Underneath the head of an underwater gripper, a loose 4 mm cross pin slides in a slot that is open downward. Something has to stop it from falling out.

- Slot: 4.1 mm wide, on the gripper's axis, from 7.6 mm behind to 9.4 mm ahead of the line through the two jaw pivots. The pin's end is flush with the head's flat underside.
- Jaw pivots: two shoulder screws, 18 mm to each side of the axis. Their 5 mm shoulders stand 2 mm out of the underside, then come M4 threads with lock nuts 7 mm across flats.
- Load: the pin's weight and knocks only.
- Pin and jaws must come out by hand once this part is off, with no extra fasteners to lose.
- Silty fresh and sea water. 50 a year.

The pivot screws already have nuts just beside the slot, so a flat plate under those nuts needs no fastener of its own. Stainless sheet of grade 316, cut by laser, gives the whole part in one operation and stands salt water bare; the commoner 304 would pit.

The thickness is 2 mm, equal to the length of shoulder that stands out. The nuts then tighten against the shoulders and hold the plate without squeezing the head.

The outline is a cross. One bar, 11 mm wide with round ends, joins the two pivots 36 mm apart. The other, 11 mm wide and 22 mm long, covers the slot and reaches past it by 3.4 mm behind and 1.6 mm ahead. The inner corners are rounded to 2 mm.

The holes are 5.5 mm, so the plate drops over both shoulders without fitting, yet the 7 mm nuts still overlap it. Both ends are alike, and it can't be fitted the wrong way round.

The part in FreeCAD (millimetres):

```python
"""Pin keeper. Covers the guide slot, so that the cross pin stays in; with it off, pin and jaws come out by hand."""

import FreeCAD as App
import Part
from FreeCAD import Vector

CLEARANCE = {5: 5.5}  # ISO 273, medium
KEEPER_T, KEEPER_W, KEEPER_L = 2, 11, 22  # under the head
PIVOT_X = 18
QUADRANTS = [(1, -1), (-1, -1), (1, 1), (-1, 1)]  # signs of x and y at a square's four corners


def square(pitch):
    return [(sx * pitch / 2, sy * pitch / 2) for sx, sy in QUADRANTS]


def corners(solid, points):
    """The upright edges at the points."""
    mids = [Vector(x, y, KEEPER_T / 2) for x, y in points]
    return [min(solid.Edges, key=lambda e: e.CenterOfMass.distanceToPoint(p)) for p in mids]


def slot(pitch, width, height):
    x, r = pitch / 2, width / 2
    outline = Part.Wire([
        Part.LineSegment(Vector(-x, -r, 0), Vector(x, -r, 0)).toShape(),
        Part.Arc(Vector(x, -r, 0), Vector(x + r, 0, 0), Vector(x, r, 0)).toShape(),
        Part.LineSegment(Vector(x, r, 0), Vector(-x, r, 0)).toShape(),
        Part.Arc(Vector(-x, r, 0), Vector(-x - r, 0, 0), Vector(-x, -r, 0)).toShape(),
    ])
    return Part.Face(outline).extrude(Vector(0, 0, height))


bar = Part.makeBox(KEEPER_W, KEEPER_L, KEEPER_T, Vector(-KEEPER_W / 2, -KEEPER_L / 2, 0))
bar = bar.makeFillet(3, [e for e in bar.Edges if abs(e.CenterOfMass.z - KEEPER_T / 2) < 1e-6])

keeper = slot(2 * PIVOT_X, KEEPER_W, KEEPER_T).fuse(bar).removeSplitter()
keeper = keeper.makeFillet(2, corners(keeper, square(KEEPER_W)))
for x in (-PIVOT_X, PIVOT_X):
    keeper = keeper.cut(Part.makeCylinder(CLEARANCE[5] / 2, KEEPER_T + 2, Vector(x, 0, -1)))

result = keeper
Part.show(result)
```
